Beside each folding arm of a drone, a post holds two frame plates 36 mm apart. Datum is the post's axis at the lower plate's upper face. The plates are 2 mm thick below and 1.5 mm above, each with a 4.5 mm hole on the axis; an M4 × 8 button-head screw comes through each.

When the arms lift at full throttle, the plates try to slide over one another, and each end of the post sees a bending moment of about 2 N m. The joint must not open. The flank of the nearest arm stands 5.8 mm from the post's axis. Four go into each aircraft, 400 a year. Keep it light.

The joint matters more than the shaft. With a 0.3 mm edge chamfer, an 8 mm post seats on a ring of 3.7 mm outer and 2.25 mm inner radius. To keep that ring shut under 2 N m, the screw must clamp with about 1.6 kN. A 6 mm post with M3 would need about 2.1 kN from a smaller screw. At 8 mm the post still clears the arm by 1.8 mm.

Bending is mild: 2,000 N mm on about 47 mm³ at the tapped section is 42 MPa. So 6061-T6 rod serves, turned to 36 mm and tapped at both ends.

Each M4 thread is 8 mm deep in an 11 mm pilot hole. The screws reach in by 6 and 6.5 mm, so they cannot bottom before they clamp. The middle stays solid.

The part in build123d (millimetres):

```python
"""Fork post."""

from build123d import *

TAP_DRILL = {3: 2.5, 4: 3.3}
THREAD_DEPTH, PILOT_DEPTH = 8, 11  # blind M4 holes
GAP = 36
FORK_POST_D = 8
ON_FLOOR = (Align.CENTER, Align.CENTER, Align.MIN)


def turned_section(points):
    """A half section (radius, z) to revolve about z."""
    with BuildSketch(Plane.XZ, mode=Mode.PRIVATE) as face:
        with BuildLine():
            Polyline(points, close=True)
        make_face()
    return face.sketch


def tapped_hole(d=3, thread=THREAD_DEPTH, pilot=PILOT_DEPTH):
    """The room of a blind tapped hole, down from z = 0, with its drill's point."""
    r = TAP_DRILL[d] / 2
    with BuildPart(mode=Mode.PRIVATE) as room:
        revolve(turned_section([(0, 0), (d / 2, 0), (d / 2, -thread), (r, -thread), (r, -pilot), (0, -pilot - 0.6 * r)]), Axis.Z)
    return room.part


def facing(origin, normal):
    return Location(Plane(origin, z_dir=normal))


POST_EDGE = 0.3
d = FORK_POST_D
length = GAP
thread = 4

with BuildPart() as rod:
    Cylinder(d / 2, length, align=ON_FLOOR)
    chamfer(rod.edges().filter_by(GeomType.CIRCLE), POST_EDGE)
    with Locations((0, 0, length), facing((0, 0, 0), (0, 0, -1))):
        add(tapped_hole(thread), mode=Mode.SUBTRACT)

result = rod.part
```
